Needed: 50,000 cores a year for the brush roller of a robot vacuum. The roller sweeps a circle of 37 mm at 1,200 rpm and takes up to 0.14 N m when it jams.

Origin: the roller's middle, on its axis. The core ends at 77.5 mm on each side, where a plug with a spigot 11.6 mm across and 8 mm long is bonded in.

The core carries three rubber blades, 120 degrees apart, with round-edged feet 1.94 mm thick that are glued in and need 2.3 mm of depth. Half-way between them run three rows of bristle tufts. Each row has 32 tufts, at 6.5 mm from the middle and then every 4.5 mm to both sides; a tuft is 2.46 mm thick at its root and is gripped by a press fit over 2.5 mm. All rows form a V, advancing 72 degrees from the middle to each end.

Dust, hair and damp floors.

The three V-shaped slots decide how this is made. Moulding them would need slanting slides, so I mould a plain tube in ABS, then rout the slots and drill the 96 tuft holes.

The core is 17 mm across, which leaves 10 mm for blades and bristles. It is hollow, since a solid bar of that size would sink and cool slowly. A slide from each end forms a bore that starts at 11.6 mm, fits the plug, and tapers by half a degree toward a 2 mm web in the middle.

The slots are 2 mm wide and 2.3 mm deep with round floors. At the ends this leaves only 0.4 mm of wall under them; the bonded spigots back it there. Just inside them, 69.5 mm from the middle, 0.47 mm stands unbacked. The wall encloses some 112 mm² there, so a jam's 140 N mm shears it by 140 / (2 x 112 x 0.47) = 1.3 MPa, which ABS bears easily. Toward the middle the taper gives about 1 mm.

The tuft holes are 2.4 mm across. They run through the wall into the bore, so the drill's depth does not matter and each tuft has its full grip.

The model, in CadQuery:

```python
"""Roller core."""

import math
import cadquery as cq

SIDES = (-1, 1)
CORE_D = 17
CORE_L = 155
TWIST = 72
ROWS = 3
CORE_BORE = 11.6
SLOT_W = 2
SLOT_DEPTH = 2.3
TUFT_D = 2.4
TUFT_HOLE = 4.2
SLOT_R = CORE_D / 2 - SLOT_DEPTH + SLOT_W / 2  # of the helix through the middle of a slot's round floor
TUFT_X = [s * (6.5 + 4.5 * k) for k in range(16) for s in SIDES]
ROW_ANGLES = [70 + 360 * k / ROWS for k in range(ROWS)]  # of the blades; the tufts stand between them


def polar(r, angle):
    return r * math.cos(math.radians(angle)), r * math.sin(math.radians(angle))


def taper(z0, z1, draft):
    return abs(z1 - z0) * math.tan(math.radians(draft))


def roller_bore():
    """The drafted bore from beyond one end of the core to its middle web."""
    beyond = 20
    return (
        cq.Workplane("XY")
        .moveTo(1, 0)
        .lineTo(CORE_L / 2 + beyond, 0)
        .lineTo(CORE_L / 2 + beyond, CORE_BORE / 2 + taper(0, beyond, 0.5))
        .lineTo(1, CORE_BORE / 2 - taper(1, CORE_L / 2, 0.5))
        .close()
        .revolve(360, (0, 0, 0), (1, 0, 0))
    )


def twist_at(x):
    """The rows form a V: they lead at both ends, and so sweep the dirt to the middle."""
    return TWIST * (abs(x) / (CORE_L / 2) - 0.5)


def blade_slot():
    """Routed after moulding, since the three slots would need slanting slides"""
    half, r = CORE_L / 2 + 0.5, SLOT_W / 2
    sections = []
    for x in (half * k / 6 for k in range(7)):
        y, z = polar(SLOT_R, twist_at(x))
        section = (
            cq.Workplane("YZ", origin=(x, 0, 0))
            .moveTo(y, z + r)
            .threePointArc((y - r, z), (y, z - r))
            .lineTo(CORE_D, z - r)
            .lineTo(CORE_D, z + r)
            .close()
        )
        sections.append(section.val())
    return cq.Workplane(obj=cq.Solid.makeLoft(sections)).mirror("YZ", union=True)


def tuft_holes():
    return cq.Compound.makeCompound([
        cq.Solid.makeCylinder(
            TUFT_D / 2,
            2 * TUFT_HOLE,
            cq.Vector(x, *polar(CORE_D / 2 - TUFT_HOLE, a)),
            cq.Vector(0, *polar(1, a)),
        )
        for row in ROW_ANGLES for x in TUFT_X for a in [row + 180 / ROWS + twist_at(x)]
    ])


def roller_blank():
    """The core as moulded."""
    bore = roller_bore()
    return (
        cq.Workplane("YZ")
        .circle(CORE_D / 2)
        .extrude(CORE_L / 2, both=True)
        .cut(bore)
        .cut(bore.mirror("YZ"))
    )


core = roller_blank()
slot = blade_slot()
for angle in ROW_ANGLES:
    core = core.cut(slot.rotate((0, 0, 0), (1, 0, 0), angle))
core = core.cut(tuft_holes())

result = core
```
